The controller of a transfer switch draws about 0.1 A from the neutral cable of each supply, and this part leads that current from the cable's clamp to a screwed wire lug. Measured downward from the clamp screw, the clamp's cage covers 4.5 mm to either side, the plastic cell ends 4.8 mm above and below, a slot of 8 × 2.46 mm with a spring arm at each edge leads out through the lower wall, a hood lies against the front as far as 9.6 mm, and the lug's M3 screw sits at 13.5 mm. The lug must not turn when its screw is tightened, for which it has a 4 mm wide tab that reaches 2 mm back at 5.6 mm beside the screw, and the part must stay in its slot before any cable is clamped; 40,000 are needed a year.

At 0.1 A almost any strip would carry the current, so the slot decides the section: 8 × 2.5 mm, which is 0.04 mm over the slot and sits without rattle. The part is blanked from copper strip and tinned for the cable and lug contacts.

The upper end reaches 4.5 mm past the clamp screw, so the cage presses the cable against copper over its full 9 mm. Just inside the cell wall each edge has a barb 0.45 mm high. It slopes on the way in and is square behind, so it pushes the spring arm aside and then catches.

Below the slot the tongue widens to a pad of 11 mm. The pad's edge lies 5.5 mm from the lug's screw, 0.1 mm inside the tab, which therefore stops the lug from turning.

The M3 thread is tapped directly in the copper. At 0.5 mm pitch, 2.5 mm gives five turns, and no nut is needed.

The model, in CadQuery:

```python
"""Neutral tongue.

The origin is on the axis of the lug's screw, at the rear face; Y points up to the clamp screw, 13.5 away, and Z to the front.
BLOCK_Z, SENSE_Z, BAR_D and CELL_ROOF are heights and depths in the whole switch.
"""

from math import radians, tan
import cadquery as cq

DRAFT = 0.6
M3 = 3
BLOCK_Z = 145
CELL = (15, 9.4)  # room for a cage
BAR_W, BAR_T, BAR_D = 8, 2.5, 25.5  # tongues in all clamps; BAR_D is their rear face
BARB = (0.45, 3)  # height and length
CAGE_L = 9
CLAMP_L = 11
CLAMP_HEAD_H = 2.6
CELL_ROOF = BAR_D + BAR_T + CLAMP_L + CLAMP_HEAD_H + 0.1
SENSE_Z = 131.5
SENSE_PAD = 11


def mirrored(points):
    """A whole outline from its right half."""
    return points + [(-x, y) for x, y in points[::-1]]


def lean(height, draft=DRAFT):
    return height * tan(radians(draft))


low = -SENSE_PAD / 2

top, pad, shoulder, corner = BLOCK_Z + CAGE_L / 2 - SENSE_Z, SENSE_PAD / 2, 2, 1.2
wall = BLOCK_Z - CELL[1] / 2 - lean(CELL_ROOF - BAR_D - BAR_T) - SENSE_Z
barb = [(BAR_W / 2, wall), (BAR_W / 2 + BARB[0], wall), (BAR_W / 2, wall + BARB[1])]

result = (
    cq.Workplane("XY")
    .polyline(mirrored([(pad, low), (pad, pad - shoulder), (BAR_W / 2, pad), *barb, (BAR_W / 2, top)]))
    .close()
    .extrude(BAR_T)
)
# the barbs keep a sharp root and a finely rounded tip
result = result.edges("|Z").filter(lambda e: abs(e.Center().y - wall) > 0.01).fillet(corner)
result = (
    result.edges("|Z")
    .filter(lambda e: abs(e.Center().y - wall) < 0.01 and abs(e.Center().x) > BAR_W / 2 + BARB[0] / 2)
    .fillet(0.25)
)
result = result.faces(">Z").workplane(origin=(0, 0, 0)).hole(M3)
```
